Two leaves close the front of a sheet-steel cabinet, and each turns on an upright 8 mm rod. We want a fixed lug above and below each leaf to guide the rod and carry the leaf: 480 a year, ideally one part for all four corners.

From the rod's centre, the cabinet's side wall is 39 mm outward and the back of the front frame is 14 mm forward. The leaf's end, with a 1.6 mm washer of 16 mm diameter on it, leaves the lug's near face 1.8 mm from the leaf. There is 23 mm from that face to the cabinet's roof or floor, and 32 mm from the frame back to an inner wall.

A leaf weighs up to 5 kg, with its centre about 190 mm from the rod. The cabinet is 2 mm steel, welded and then powder coated.

The load is small: 50 N of weight, and a sideways pull of about 35 N at each lug, since the two stand some 270 mm apart. A flat tab is enough, so I laser cut it from 3 mm DC01, which welds cleanly to the thin cabinet.

It is 50 x 28 mm. One short end butts against the side wall, 39 mm from the rod, and 11 mm remain beyond the rod's centre, so the washer is carried all round.

The 28 mm width is twice the 14 mm between rod and frame. The hole therefore lies on the tab's middle line, the front edge rests against the frame and sets the depth for welding, and the same tab turned over fits left, right, top and bottom.

The hole is 8.4 mm, which leaves the rod room to turn after coating.

The model, in CadQuery:

```python
"""Hinge lug."""

import cadquery as cq

SHEET = 2
CABINET_W = 800
BORDER = 24
LEAF_GAP = 3
LEAF_W = (CABINET_W - 2 * BORDER - 3 * LEAF_GAP) / 2
LEAF_X = (LEAF_W + LEAF_GAP) / 2
HINGE_IN = 14
HINGE_BACK = 16
HINGE_X = LEAF_X + LEAF_W / 2 - HINGE_IN
HINGE_HOLE = 8.4
HINGE_LUG = (50, 2 * (HINGE_BACK - SHEET), 3)


def make_hinge_lug():
    return (
        cq.Workplane("XY")
        .moveTo(CABINET_W / 2 - SHEET - HINGE_X - HINGE_LUG[0] / 2, 0)
        .rect(*HINGE_LUG[:2])
        .moveTo(0, 0)
        .circle(HINGE_HOLE / 2)
        .extrude(HINGE_LUG[2])
    )


result = make_hinge_lug()
```
